The drive shaft of our transfer switch turns 90° either way from OFF, and three microswitches report where it is. Please design the piece on the shaft that works them.

Measure from the rear face of the shaft's sleeve. Its collar, 14 mm in diameter, ends at 8 mm; in front of it the sleeve is 12 mm with two flats 10 mm apart. A loose-ended cross pin, 3 × 14 mm, lies through the collar at 4 mm and must not work out. The steel drive cam has to sit at 10.3 mm, clamped against your piece. The motor bracket is 0.5 mm behind the datum.

The buttons are centred at 4.3 mm, with round noses of 1.8 mm radius and 1.2 mm travel. The OFF switch stands at 0°, parallel to the flats, its free tip 10.4 mm from the axis. The end switches stand at ±102°, tips at 9.8 mm, bodies from 11.4 mm outward. They should trip at 88° of shaft, and are set to that in the play of their screws. Yearly need: 20,000.

The buttons stand level with the collar, so the piece becomes a cup that fits over it. The cup's 14.4 mm bore closes both ends of the cross pin. Its floor, 2.3 mm thick, sits on the flats between collar and drive cam, and so puts the drive cam at 10.3 mm.

The drum has a radius of 9.5 mm and leaves the end switches' buttons free by 0.3 mm. One lobe rises to 11.3 mm. At OFF it presses the button by 0.9 mm. The end switches stand 12° beyond the shaft's last position, so only the lobe's flank, sloped 42°, reaches them. It presses about 0.5 mm at 88° and 0.8 at 90°, within the 1.2 mm travel, and the crest stays clear of the switch bodies.

Acetal slides on the buttons without grease. Injection moulding gives lobe, cup and flats in one shot, so their angles can't drift apart.

The model, in build123d:

```python
"""Switch cam. A cup over the sleeve's collar: it keeps the cross pin in, and its lobe works the three switches."""

from math import cos, radians, sin, tan
from build123d import *

CUT = Mode.SUBTRACT
DRAFT = 0.6
SLEEVE_D = 12
COLLAR_D = 14
SLEEVE_FLATS = 10
SLEEVE_STEPS = (63, 71, 86)
CAM_D = 73.3
FLATS_PLAY = 0.15
LOBE_BASE, LOBE_R, LOBE_SLOPE = 9.5, 11.3, 42


def polar(r, angle, centre=(0, 0)):
    return (centre[0] + r * cos(radians(angle)), centre[1] + r * sin(radians(angle)))


def outline(points, on=Plane.XY, r=0):
    """A closed outline through (x, y) or (x, y, corner radius)."""
    spots = [Vector(p[0], p[1]) for p in points]
    if sum(a.cross(b).Z for a, b in zip(spots, spots[1:] + spots[:1])) < 0:
        return outline(points[::-1], on, r)
    corners = []
    for k, spot in enumerate(spots):
        radius = points[k][2] if len(points[k]) > 2 else r
        back, ahead = (spots[k - 1] - spot).normalized(), (spots[(k + 1) % len(spots)] - spot).normalized()
        if radius:
            half = radians(back.get_angle(ahead)) / 2
            crown = spot + (back + ahead).normalized() * (radius / sin(half) - radius)
            corners.append((spot + back * radius / tan(half), crown, spot + ahead * radius / tan(half)))
        else:
            corners.append((spot,))
    with BuildSketch(on) as sketch:
        with BuildLine():
            for last, corner in zip(corners[-1:] + corners, corners):
                if (corner[0] - last[-1]).length > 1e-5:
                    Line(last[-1], corner[0])
                if len(corner) > 1:
                    ThreePointArc(*corner)
        make_face()
    return sketch.sketch


def discs(d, spots=((0, 0),), on=Plane.XY):
    with BuildSketch(on) as sketch:
        with Locations(*spots):
            Circle(d / 2)
    return sketch.sketch


def two_flats(play, on=Plane.XY):
    """The section of the shaft sleeve that switch cam and drive cam are keyed on."""
    with BuildSketch(on) as sketch:
        Circle((SLEEVE_D + play) / 2)
        Rectangle(SLEEVE_FLATS + play, 2 * SLEEVE_D, mode=Mode.INTERSECT)
    return sketch.sketch


def mirrored(points):
    """A whole outline from its right half."""
    return points + [(-p[0], *p[1:]) for p in points[::-1] if p[0]]


def drafted(sketch, height, mode=Mode.ADD, draft=DRAFT):
    """A moulded feature: the sketch is extruded and narrows by the draft as it goes."""
    solids = []
    for face in sketch.faces():
        root = Plane(face.center(), z_dir=face.normal_at() * height)
        prism = Solid.extrude(face, root.z_dir * abs(height))
        solids.append(prism.draft([f for f in prism.faces() if abs(f.normal_at().dot(root.z_dir)) < 0.5], root, draft))
    add(solids, mode=mode)


crest, flank, bore = (0.8, LOBE_R), 4.3, COLLAR_D + 0.4
lobe = [polar(flank, -LOBE_SLOPE, crest), (*crest, 1)]
height, collar = CAM_D - SLEEVE_STEPS[0], SLEEVE_STEPS[1] - SLEEVE_STEPS[0]
with BuildPart() as part:
    drafted(discs(2 * LOBE_BASE), height)
    drafted(outline(mirrored(lobe)), height)
    drafted(discs(bore), collar, CUT)
    extrude(two_flats(FLATS_PLAY), height, mode=CUT)

result = part.part
```
